Inside a sealed wheel motor, one part must hold the rotor's rear bearing in line and carry the brake behind it. Make 160 a year.

The datum is a step in the motor can's bore. Behind it the bore is 97.5 mm H7 for 6 mm. The bearing is a 6001 (12 × 28 × 8 mm, inner ring shoulder 17.1 mm), lying from 7 mm in front of the step to 1 mm behind it. Its seat must be within 0.03 mm of the can's axis, and the bearing must not be squeezed endways. The windings come to 3 mm in front of the step, between radii of 29.5 and 38.5 mm. The rotor, 54 mm across, turns from 9 mm in front of the step onward.

Four M4 tie screws pass at 44 mm radius. The brake (2.5 N m) has three M3 screws at 26.5 mm radius. Two M4 spacers for the end cover stand at 35 mm radius. Seen from the front, and counted anticlockwise from midway between two of the evenly spaced tie screws, the brake's screws stand at 30, 150 and 270 degrees and the spacers at 90 and 270. Three 3.6 mm phase leads and a 3.3 mm sensor lead must get through in a bush.

Alignment decides the process. The rim and the bearing seat are turned in one chucking from 6061, so they share an axis whatever happens later. The rim is 97.56 mm, a light press in the can, and 6 mm thick to fill its seat.

The bearing sits in a 38 mm hub that reaches 7 mm forward, inside the ring of windings. This uses space that is empty anyway and keeps the motor short. The pocket is 8.3 mm deep for an 8 mm bearing, so the bearing is not squeezed, and a 21 mm hole behind it clears the turning inner ring. The pocket's bore is 28.03 mm: the outer ring slides in and is bonded with retaining compound.

The plate is then drilled in a jig: four 4.5 mm holes for the tie screws, three M3 and two M4 threads. The brake's 2.5 N m puts only 2.5 / 0.0265 / 3 = 31 N on each M3 screw, so 6 mm of aluminium thread is ample. A 14 mm hole at 38.5 mm radius takes the bush with the leads.

The model, in FreeCAD:

```python
"""Motor shield. Z runs forward along the motor's axis; the step in the can's bore lies at z = -101."""

import FreeCAD as App
import Part
from FreeCAD import Vector
from math import cos, hypot, radians, sin

SHIELD_FIT = 0.06
END_FLOAT = 0.3
REAR_BEARING = (12, 28, 8, 17.1)
REAR_BORE = REAR_BEARING[1] + 0.03
RELIEF_D = 21
REAR_BEARING_Z = -102
CAN_BORES = (95, 96, 97.5, 98)
SHIELD_Z = (-107, -101)
TIE_R = 44
PLATE_SCREW_R = 35
BRAKE_SCREW_R = 26.5


def circle_of(radius, count, start=0):
    """Places evenly spaced on a circle."""
    return [(radius * cos(a), radius * sin(a)) for a in (radians(start + 360 * k / count) for k in range(count))]


TIE_HOLES = circle_of(TIE_R, 4, 45)
BRAKE_HOLES = circle_of(BRAKE_SCREW_R, 3, 30)
PLATE_HOLES = circle_of(PLATE_SCREW_R, 2, 90)
CLEAR = {2: 2.4, 3: 3.4, 4: 4.5, 5: 5.5, 6: 6.6, 8: 9}
MOTOR_SHIELD = [(RELIEF_D / 2, SHIELD_Z[0], 0.3), ((CAN_BORES[2] + SHIELD_FIT) / 2, SHIELD_Z[0], 0.3), ((CAN_BORES[2] + SHIELD_FIT) / 2, SHIELD_Z[1], 0.3), (19, SHIELD_Z[1], 0), (19, REAR_BEARING_Z + REAR_BEARING[2], 0.5),
                (REAR_BORE / 2, REAR_BEARING_Z + REAR_BEARING[2], 0.5), (REAR_BORE / 2, REAR_BEARING_Z - END_FLOAT, 0), (RELIEF_D / 2, REAR_BEARING_Z - END_FLOAT, 0)]


def chamfered(corners):
    """The points of an outline whose corners carry chamfers."""
    points = []
    for before, (r, z, edge), after in zip(corners[-1:] + corners, corners, corners[1:] + corners[:1]):
        if edge:
            points += [(r + (q[0] - r) * edge / hypot(q[0] - r, q[1] - z), z + (q[1] - z) * edge / hypot(q[0] - r, q[1] - z)) for q in (before, after)]
        else:
            points.append((r, z))
    return points


def half_section(corners):
    points = [Vector(r, 0, z) for r, z in chamfered(corners)]
    return Part.Face(Part.makePolygon(points + points[:1]))


def rounds(places, d, z0, z1):
    """Cylinders for holes, along Z from z0 to z1."""
    return [Part.makeCylinder(d / 2, z1 - z0, Vector(x, y, z0)) for x, y in places]


SHIELD_LEAD, SHIELD_LEAD_HOLE = circle_of(38.5, 1, 120)[0], 14

shield = half_section(MOTOR_SHIELD).revolve(Vector(0, 0, 0), Vector(0, 0, 1), 360)
holes = rounds(TIE_HOLES, CLEAR[4], *SHIELD_Z)
holes += rounds(BRAKE_HOLES, 3, *SHIELD_Z)
holes += rounds(PLATE_HOLES, 4, *SHIELD_Z)
holes += rounds([SHIELD_LEAD], SHIELD_LEAD_HOLE, *SHIELD_Z)

result = shield.cut(holes)
Part.show(result)
```
